- The middle length of a slurry pump's discharge pipe. It joins a short stub at the pump to a tail that carries the hose.
- Datum: the point where its axis meets the stub's. The stub arrives there running straight aft.
- Its axis meets the tail's 463 aft, 165 to the left and 405 below. The tail leads aft, rising 12°.
- Stub and tail are 76.1 outside.
- Flow: 90 m³/h of silt and water with 30 mm stones, at up to 3 bar.
- The hose's pull is taken by the chassis at the tail.
- No leak is allowed; wet and dirty outside.
- One per robot, 40 robots a year.

The two ends need bends of 43.4° and 54.6°, in planes that are nearly but not quite the same. Bent tube would need a former and straight lengths to grip. Two saw cuts on stock tube do the same job, and at 40 a year I prefer them.

The axis is √(463² + 165² + 405²) = 637 long. Each end is cut at half its bend, 21.7° and 27.3°, so both tubes of a joint show the same ellipse and the weld meets edge to edge. The bends turn opposite ways, with 5.5° of twist between the cuts, which has to be set on the saw.

I choose 304 tube, 76.1 × 2. At 3 bar the hoop stress is 0.3 × 76.1 / 4 = 5.7 MPa, so nearly all the wall is there for wear and for welding. The 72 bore passes the stones.

The model, in build123d:

```python
"""Pipe fall. Origin at the datum; z runs along the pipe's own axis toward the tail, and x lies in the plane of the bend at the stub."""

from math import atan2, degrees, radians, tan
from build123d import *

PUMP_X, PUMP_Z = -188, 435
OUTLET = (165, 79)
OUTLET_FACE = 125
PIPE_D = 76.1
PIPE_WALL = 2
OUTLET_T = 10
ARM_ROOT = (455, 109)
ARM_RISE = 12
TAIL_L = 432


def pipe_run(points, first=None, last=None):
    """For each straight of a mitred pipe: its place, its length, and the mitre and bevel of both ends."""
    p = [Vector(q) for q in points]
    ways = [(b - a).normalized() for a, b in zip(p, p[1:])]
    cuts = [Vector(first or ways[0]), *(a + b for a, b in zip(ways, ways[1:])), Vector(last or ways[-1])]
    run = []
    for k, way in enumerate(ways):
        other = ways[k - 1] if k else ways[1]
        plane = Plane(p[k], x_dir=other - way * other.dot(way), z_dir=way)
        slants = [tuple(-degrees(atan2(n.dot(axis), n.dot(way))) for axis in (plane.x_dir, plane.y_dir)) for n in cuts[k:k + 2]]
        run.append((plane.location, (p[k + 1] - p[k]).length, *slants))
    return run


def across(x, y=0, z=0):
    """Drawn in end view, with its z pointing aft."""
    return Pos(x, y, z) * Plane.YZ.location


PUMP = across(PUMP_X, 0, PUMP_Z)
HOSE_ARM = Pos(ARM_ROOT[0], 0, ARM_ROOT[1]) * Rot(0, -ARM_RISE, 0)


def spot(frame, *point):
    return tuple((frame * Pos(*point)).position)


PIPE = pipe_run([spot(PUMP, *OUTLET, OUTLET_FACE + OUTLET_T), spot(PUMP, *OUTLET, OUTLET_FACE + 55), spot(HOSE_ARM, 0, 0, 0), spot(HOSE_ARM, TAIL_L, 0, 0)])
d = PIPE_D
wall = PIPE_WALL
straight = PIPE[1]

_, length, start, end = straight
with BuildPart() as tube:
    with BuildSketch(Plane.XY.offset(-d)):
        Circle(d / 2)
        Circle(d / 2 - wall, mode=Mode.SUBTRACT)
    extrude(amount=length + 2 * d)
    for z, (mitre, bevel), keep in ((0, start, Keep.TOP), (length, end, Keep.BOTTOM)):
        split(bisect_by=Plane((0, 0, z), z_dir=(-tan(radians(mitre)), -tan(radians(bevel)), 1)), keep=keep)

result = tube.part
```
